The shaft links a driven wheel at the bottom of a quadcopter's rotor pod to the propeller on top. Heights are in mm from its lower end.

- Wheel: plastic hub from 0 to 3.15, bore 1.95, pressed on.
- Bushes: bore 2.04, from 3.6 to 6.6 and from 16.8 to 19.8. The shaft goes in from below with the wheel already on it.
- Propeller: plastic; bore 2.04 up to 28.6, then narrowing over 0.7 to 1.79, as far as 33.5. It must go on at any angle and drive without slip.
- An M1 x 3 screw holds the propeller from above, through a 1.2 web.
- Duty: 7,450 rpm, 5.4 mN m peak, 0.4 N of lift; crashes.
- The owner may change the propeller several times.
- Dry air, some damp in storage.
- 800,000 a year.

Because the shaft enters from below, whatever drives the propeller must first pass two 2.04 mm bores. The top 5 mm is therefore a spigot of 1.85 mm, thin enough to pass even when knurled, and a 0.3 mm cone leads down to the full 2 mm. The knurl bites the propeller's 1.79 mm bore at any angle, which a flat would not allow. The foot is knurled too, for the wheel.

The end is tapped M1, 2.3 mm deep in a hole 3 mm deep. The screw reaches 1.8 mm into it after the web. Round that hole the peak torque causes only about 5 MPa, so a soft low-carbon steel is enough for the drive.

At 800,000 a year it is cut and necked from wire in a header, then drilled, tapped and ground for the bushes. Nickel plating keeps rust off. Both ends have 0.1 mm chamfers for pressing.

The part in build123d (millimetres):

```python
"""Rotor shaft. Knurled at its foot for the gear. A knurled spigot, thin enough to pass the bushes, drives the propeller, and a screw in its end keeps it on. Both knurls, on the lowest 3 mm and on the spigot, are drawn plain."""

import math
from build123d import *

DRAFT = 0.6
SHAFT_D = 2
SHAFT_L = 33.5
SHAFT_CHAMFER = 0.1
SPIGOT_D, SPIGOT_L, SPIGOT_CONE = 1.85, 5, 0.3
HUB_SCREW_D = 1
HUB_SCREW_PITCH = 0.25
SHAFT_TAP = 2.3
SHAFT_DRILL = 3


def tan(angle):
    return math.tan(math.radians(angle))


def peg(x, y, d, root, tip, draft=DRAFT):
    """A round boss or core pin that is d across at its tip and grows toward its root."""
    plane, length = Plane((x, y, tip), x_dir=(1, 0, 0), z_dir=(0, 0, root - tip)), abs(tip - root)
    return Solid.make_cone(d / 2, d / 2 + length * tan(draft), length, plane) if draft else Solid.make_cylinder(d / 2, length, plane)


with BuildPart() as shaft:
    with BuildSketch(Plane.XZ):
        Polygon((0, 0), (SHAFT_D / 2, 0), (SHAFT_D / 2, SHAFT_L - SPIGOT_L - SPIGOT_CONE), (SPIGOT_D / 2, SHAFT_L - SPIGOT_L), (SPIGOT_D / 2, SHAFT_L), (0, SHAFT_L), align=None)
    revolve(axis=Axis.Z)
    ends = shaft.edges().filter_by(GeomType.CIRCLE).sort_by(Axis.Z)
    chamfer([ends[0], ends[-1]], SHAFT_CHAMFER)
    add([peg(0, 0, HUB_SCREW_D, SHAFT_L, SHAFT_L - SHAFT_TAP, 0), peg(0, 0, HUB_SCREW_D - HUB_SCREW_PITCH, SHAFT_L, SHAFT_L - SHAFT_DRILL, 0)], mode=Mode.SUBTRACT)

result = shaft.part
```
